Needed: the tube of an air cylinder with 550 mm of stroke, which also serves as the upright of a robot arm.

- The piston is 32 mm and takes up 18 mm with its bumper. It runs on a plastic band and a rubber lip, up to 1.2 m/s, two million double strokes a year.
- The foot plug has an M35 × 1.5 thread from 3 to 10 mm inside the tube's end, an O-ring 31.5 × 2 in the first 3 mm, and a nose that reaches 14 mm in.
- The head screws in with the same thread over 9 mm; its 31.8 mm nose reaches 20 mm in and seals in the bore.
- The foot stands in a 40.1 mm seat.
- Pressure to 0.8 MPa. 600 a year.

The length adds up from what it holds: 14 + 550 + 18 + 20 = 602 mm. The outside is 40 mm to fill the seat, so the wall is 4 mm.

Pressure hardly loads it: 0.8 × 16 / 4 = 3.2 MPa round the wall. The thinnest place is the relief behind each thread, where 2.4 mm remains; the 643 N end thrust over 283 mm² gives 2.3 MPa there.

Bought 6061 tube comes with a finished bore, so only the ends are turned and threaded. Hard anodising, 25 µm, gives the band and lip a surface that wears slowly, and the threads are masked.

The foot has a smooth 3 mm land before its thread for the O-ring. At the head end the seal runs past the thread, so a short cone leads from the relief into the bore and saves the ring from being cut.

The model, in CadQuery:

```python
"""Barrel. Its foot is screwed down tight on the lower bracket's seat. The head seals in the bore itself, below its thread."""

import cadquery as cq

BARREL_D = 40
MAIN_BORE = 32
BARREL_Z = (147, 749)
SPIGOT_THREAD = 35
HEAD_THREAD = 9


def turned(points):
    """A half section (radius, z), revolved about z."""
    return cq.Workplane("XZ").polyline(points).close().revolve(360, (0, 0, 0), (0, 1, 0))


SEAL_LAND = 3
THREAD_END = 10
THREAD_RELIEF = 2.5
MOUTH_DEPTH = 0.6
BARREL_RIM = [(BARREL_D / 2, 0.3), (BARREL_D / 2 - 0.3, 0), (SPIGOT_THREAD / 2 + 0.5, 0), (SPIGOT_THREAD / 2 + 0.1, 0.4)]
THREAD_MOUTH = [*BARREL_RIM, (SPIGOT_THREAD / 2 + 0.1, MOUTH_DEPTH), (SPIGOT_THREAD / 2, MOUTH_DEPTH)]

length, bore, mouth = BARREL_Z[1] - BARREL_Z[0], MAIN_BORE / 2, SPIGOT_THREAD / 2
relief = lambda z: [(mouth, z), (mouth + 0.1, z), (mouth + 0.1, z + THREAD_RELIEF), (bore + 0.6, z + THREAD_RELIEF), (bore, z + THREAD_RELIEF + 1)]
foot = [*BARREL_RIM, (mouth + 0.1, SEAL_LAND), (mouth, SEAL_LAND), *relief(THREAD_END)]
top = [*THREAD_MOUTH, *relief(HEAD_THREAD)]
barrel = turned(foot + [(u, length - z) for u, z in reversed(top)])

result = barrel
```
